- Keeps a toothed-belt pulley seated on the end of a wrist drive's shaft.
- Datum: the pulley's outer face. The shaft, 12 mm across, ends 0.5 mm below it and has an M4 thread in its end.
- The pulley is aluminium, with a 12 mm bore, a 0.5 mm chamfer and a keyway that reaches 7.8 mm from the axis.
- A fixed cover lies 5.5 mm above the datum, and nothing may rub on it.
- The clamping pull is about 4 kN; a key carries the torque.
- Turns at up to 2,000 rpm, reversing.
- 600 pieces a year.

An M4 head is smaller than the pulley's bore, so something has to bridge from the screw to the pulley. A disc turned from bar does it.

At 22 mm across, with a 0.5 mm chamfer, it covers the keyway and bears on a ring from 13 to 21 mm. That is about 210 mm², so 4 kN presses on the aluminium with 19 MPa. Since the shaft ends below the pulley's face, all the pull goes into the pulley.

The disc is 4 mm thick, and a 9 mm seat sinks the button head 2 mm into it. The head then stands only 0.2 mm proud and clears the cover by 1.3 mm. Under the head 2 mm of metal remain, with a shear of 4,000 / (π × 7.6 × 2) ≈ 84 MPa at the head's edge. I use 42CrMo4 so that this thin floor does not dish when the screw is tightened.

The part in CadQuery (millimetres):

```python
"""Wrist pulley cap."""

import math
import cadquery as cq

LEAD_IN = 0.5  # chamfer on pilots and seats
CLEAR = {3: 3.4, 4: 4.5, 5: 5.5, 6: 6.6, 8: 9, 10: 11, 12: 13.5, 14: 15.5, 16: 18}
BUTTON_HEAD = {3: 5.7, 4: 7.6, 5: 9.5, 6: 10.5}


def end_cap(d, thick, screw, sunk):
    """Clamps a hub against its shaft's shoulder."""
    return (
        cq.Workplane("XY")
        .circle(d / 2)
        .extrude(thick)
        .edges("%CIRCLE")
        .chamfer(LEAD_IN)
        .faces(">Z")
        .workplane(origin=(0, 0, thick))
        .cboreHole(CLEAR[screw], math.ceil(BUTTON_HEAD[screw] + 0.5), sunk)
    )


CAP_5_T = 4
FLANGE_SUNK = 2
WRIST_PULLEY_CAP = end_cap(22, CAP_5_T, 4, sunk=FLANGE_SUNK)

result = WRIST_PULLEY_CAP
```
